Twelve coils in series make one phase of a small torque motor, and this one is the first of a pair on adjacent teeth. Its tooth, coated, is 2.4 mm wide and 10.2 mm high, and is free from 31.1 to 39.4 mm from the motor's axis; the next tooth stands 10 degrees away and carries a coil of the same size, wound the other way.

Seen from the tooth's head, the current must run clockwise and then pass on to that next coil on the lower side. The coil carries 1.76 A rms continuously in still air, at no more than 5.6 A/mm². With 38 microwebers in the tooth it must link at least 0.88 mWb. A turning web passes 8 mm above the tooth's mid-height. The yearly need is 90,000.

Linking 0.88 mWb takes at least 24 turns; 26 give 0.99 mWb. Two 0.45 mm enamelled copper wires in hand have 0.318 mm² between them, so the coil runs at 1.76 / 0.318 = 5.5 A/mm².

A flyer winder lays them straight onto the tooth in three nested layers and the start of a fourth. The width grows from 4.6 mm at the root to 5.4 mm further out, as the slot widens, and leaves about 0.66 mm to the next coil. Copper fills 0.70 of the section, so loose winding would not fit.

The outer wires cross over at the upper end, where there is room: they reach 7.25 mm above mid-height, under the web at 8 mm. In the slots they lie flush. The same wire goes on to the next tooth as a short straight link on the lower side, within the height of the coil ends, so the pair needs no joint.

CAD program (CadQuery, mm):

```python
"""Phase winding coil A."""

from math import cos, radians, sin
import cadquery as cq

TEETH = 36
CORE_D = 81
CORE_H = 10
ROOT_D = 62
HEAD_T = 1
NECK_W = 2.2
COAT = 0.1
WIRE = 0.45
COIL_WIDTHS = [4.6, 4.7, 4.8, 4.9, 5, 5.1, 5.2, 5.3, 5.4, 5.4, 5.4, 5.4, 5.4, 5.4, 5.4, 5.4, 5.4, 5.2]
TURN_CROWN = 0.035  # the layers are drawn as the room they fill, with shallow grooves
COIL_BOW, COIL_BEND = 0.3, 0.3  # arch of the first layer over the tooth, and its bend at the tooth's corners
CROSS_RISE, CROSS_SINK = 0.35, 0.15  # the outer layer crosses over at the coil's upper end, and lies flush in the slots
LINK_D, LINK_FROM, LINK_TO = 0.6, 34.9, 33.3  # both wires go on unbroken to the next coil, underneath; drawn as one
CROSSINGS = [(5, 18), (8, 12), (12, -6), (15, -3)]  # crossing wires (groove, slant)
TOOTH_PITCH = 360 / TEETH
EYE_Y, EYE_Z = NECK_W / 2 + COAT, CORE_H / 2 + COAT
COIL_START, COIL_STOP = ROOT_D / 2 + COAT, CORE_D / 2 - HEAD_T - COAT
TURN_PITCH = (COIL_STOP - COIL_START) / (len(COIL_WIDTHS) - 1)
COIL_DROP = EYE_Z + COIL_BOW + max(COIL_WIDTHS) / 2 - EYE_Y


def polar(radius, tooth, z):
    angle = radians(tooth * TOOTH_PITCH)
    return cq.Vector(radius * cos(angle), radius * sin(angle), z)


def wound(section):
    """A section of turns, led round a coated tooth that lies along x."""
    eye = (
        cq.Workplane("YZ")
        .moveTo(-EYE_Y, EYE_Z)
        .threePointArc((0, EYE_Z + COIL_BOW), (EYE_Y, EYE_Z))
        .lineTo(EYE_Y, -EYE_Z)
        .threePointArc((0, -EYE_Z - COIL_BOW), (-EYE_Y, -EYE_Z))
        .close()
        .val()
    )
    eye = eye.fillet2D(COIL_BEND, eye.Vertices())
    return section.sweep(eye, transition="transformed")


def layers():
    """Three layers and the start of a fourth."""
    grooves = [(COIL_START + i * TURN_PITCH, width / 2) for i, width in enumerate(COIL_WIDTHS)]
    section = cq.Workplane("XY").moveTo(*grooves[0])
    for groove in grooves[1:]:
        section = section.sagittaArc(groove, TURN_CROWN)
    section = section.lineTo(COIL_STOP, EYE_Y).lineTo(COIL_START, EYE_Y).close()
    return wound(section)


def crossing(groove, slant):
    """An outer wire that rides over its neighbours."""
    side = (COIL_WIDTHS[groove] - WIRE) / 2
    across = (side - CROSS_SINK) / cos(radians(slant))
    wire = cq.Workplane("XY").center(0, across).circle(WIRE / 2)
    return (
        wound(wire)
        .rotate((0, 0, 0), (0, 0, 1), slant)
        .translate((COIL_START + groove * TURN_PITCH, 0, side + CROSS_RISE - across))
    )


def link():
    """The wire from one coil to the next of its phase."""
    start = polar(LINK_FROM, 0, 1.5 * LINK_D - COIL_DROP)
    end = polar(LINK_TO, 1, 1.5 * LINK_D - COIL_DROP)
    run = end - start
    return cq.Workplane(cq.Plane(origin=start, normal=run)).circle(LINK_D / 2).extrude(run.Length)


def make_phase_winding_coil():
    """One tooth's coil, with the link that ends on the next coil."""
    body = layers()
    coil = body.union(link()).cut(body.rotate((0, 0, 0), (0, 0, 1), TOOTH_PITCH))
    for groove, slant in CROSSINGS:
        coil = coil.union(crossing(groove, slant), clean=False)
    return coil


result = make_phase_winding_coil()
```
